This part carries the three first-stage planets of a robot joint and drives the second sun. Heights run forward from the rear face of the slower output back plate, which surrounds it.

- Back plate: 32.2 mm across, with a nest 27.5 mm wide and 2.6 mm deep, then a 10.5 mm hole. A washer, 10 x 16 x 0.1 mm, lies on this part's front face, 0.2 mm short of the nest's floor.
- Second sun: a 12-tooth spline, module 0.6, 7.62 mm over tips, from 0 to 5.
- Planet pins: three, with 3.025 mm shanks 2.55 mm long, on 21.6 mm, entering from the rear. Planet washers 8 mm across seat on this part and must not touch the back plate.
- The first sun, 8.76 mm across, ends 0.3 mm behind the datum and turns faster.
- Peak 3.6 N m, reversing: 111 N on each pin, 2.15 mm from its seat.
- Up to 360 rpm; 2,000 a year.

The planet washers reach out to radius 14.8 mm, beyond the nest and over the back plate. I therefore let the disc stand 0.3 mm behind the back plate's face, as a land that keeps the washers clear. The land is bored out to 10 mm so that the first sun's end does not rub.

The pins are held at one end only. Each 111 N load tries to lever its shank out of a hole 2.6 mm deep, of which about 2.25 mm grips, with about 160 MPa at the hole's edge, and it reverses. I choose 42CrMo4, turned, with 3 mm reamed holes that grip the shanks by 0.025 mm.

The disc is 27 mm across, 0.25 mm clear of the nest all round. A 9.9 mm hub runs on through the back plate's hole and lengthens the broached spline to 5 mm. Three 6 mm holes between the pins take out weight.

CAD program (CadQuery, mm):

```python
"""First carrier."""

import math
import cadquery as cq

LEAD_IN, BREAK = 0.3, 0.2  # chamfers of seats and of other edges
MOUTH = 0.1  # chamfer of drilled holes
MODULE = 0.6
PRESSURE_ANGLE = 20
SHIFT = 0.3
SUN_TEETH = 12
PLANET_TEETH = 24
PLANETS = 3
ORBIT_PCD = MODULE * (SUN_TEETH + PLANET_TEETH)
SHANK_HOLE = 3
FIRST_CARRIER_D, FIRST_CARRIER_T, FIRST_HUB_D = 27, 2.3, 9.9
PIN_LAND_BORE, PIN_LAND_H = 10, 0.3  # a land on the first carrier keeps its planets' washers clear of the back plate
LIGHT_HOLE_D, LIGHT_HOLE_PCD = 6, 18.5
SPLINE_D, SPLINE_BORE, SPLINE_MOUTH, SPLINE_L = 7.6, 6.3, 0.8, 5  # both suns' teeth run on, turned down, as splines
FIRST_CARRIER_OUT = [
    (FIRST_CARRIER_D / 2 - BREAK, -PIN_LAND_H), (FIRST_CARRIER_D / 2, -PIN_LAND_H + BREAK),
    (FIRST_CARRIER_D / 2, FIRST_CARRIER_T - LEAD_IN), (FIRST_CARRIER_D / 2 - LEAD_IN, FIRST_CARRIER_T),
    (FIRST_HUB_D / 2, FIRST_CARRIER_T),
    (FIRST_HUB_D / 2, SPLINE_L - LEAD_IN), (FIRST_HUB_D / 2 - LEAD_IN, SPLINE_L)]
FIRST_CARRIER_IN = [
    (PIN_LAND_BORE / 2, -PIN_LAND_H), (PIN_LAND_BORE / 2, 0), (SPLINE_BORE / 2, 0),
    (SPLINE_BORE / 2, SPLINE_L - SPLINE_MOUTH), (SPLINE_BORE / 2 + SPLINE_MOUTH, SPLINE_L)]


def polar(radius, angle):
    return radius * math.cos(math.radians(angle)), radius * math.sin(math.radians(angle))


def spaced(count, first=0):
    return [first + 360 * k / count for k in range(count)]


def flank(teeth, shift, thinner, root_d, tip_d, steps=5):
    """An involute flank from root to tip, as radius and angle from the tooth's middle."""
    alpha = math.radians(PRESSURE_ANGLE)
    base = MODULE * teeth / 2 * math.cos(alpha)
    half = (math.pi / 2 + 2 * shift * math.tan(alpha) - thinner / MODULE) / teeth + math.tan(alpha) - alpha
    first, last = (math.sqrt(max(d / 2 / base, 1) ** 2 - 1) for d in (root_d, tip_d))
    rolls = [first + (last - first) * k / steps for k in range(steps + 1)]
    return [(base * math.hypot(1, t), math.degrees(half - t + math.atan(t))) for t in rolls]


def toothed(teeth, shift, thinner, root_d, tip_d):
    """A spur gear's outline with a tooth on +x."""
    side = flank(teeth, shift, thinner, root_d, tip_d)
    foot, pitch = side[0][1], 360 / teeth
    outline = cq.Workplane("XY").moveTo(*polar(root_d / 2, -foot))
    for a in spaced(teeth):
        rising = [polar(r, a - t) for r, t in side]
        falling = [polar(r, a + t) for r, t in reversed(side)]
        outline = (
            outline.lineTo(*rising[0])  # radial below the base circle
            .spline(rising[1:], includeCurrent=True)
            .threePointArc(polar(tip_d / 2, a), falling[0])
            .spline(falling[1:], includeCurrent=True)
            .lineTo(*polar(root_d / 2, a + foot))
            .threePointArc(polar(root_d / 2, a + pitch / 2), polar(root_d / 2, a + pitch - foot))
        )
    return outline.close()


SPLINE_FORM = (SUN_TEETH, SHIFT, 0, SPLINE_BORE - 0.1, SPLINE_D)

carrier = (
    cq.Workplane("XZ")
    .polyline(FIRST_CARRIER_OUT + FIRST_CARRIER_IN[::-1])
    .close()
    .revolve(360, (0, 0), (0, 1))
    .cut(toothed(*SPLINE_FORM).extrude(SPLINE_L))
)
carrier = (
    carrier.faces("<Z")
    .workplane(origin=(0, 0, -PIN_LAND_H))
    .polarArray(ORBIT_PCD / 2, 0, 360, PLANETS)
    .cskHole(SHANK_HOLE, SHANK_HOLE + 2 * MOUTH, 90)
)
carrier = (
    carrier.faces("<Z")
    .workplane(origin=(0, 0, -PIN_LAND_H))
    .polarArray(LIGHT_HOLE_PCD / 2, 180 / PLANETS, 360, PLANETS)
    .hole(LIGHT_HOLE_D)
)

result = carrier
```
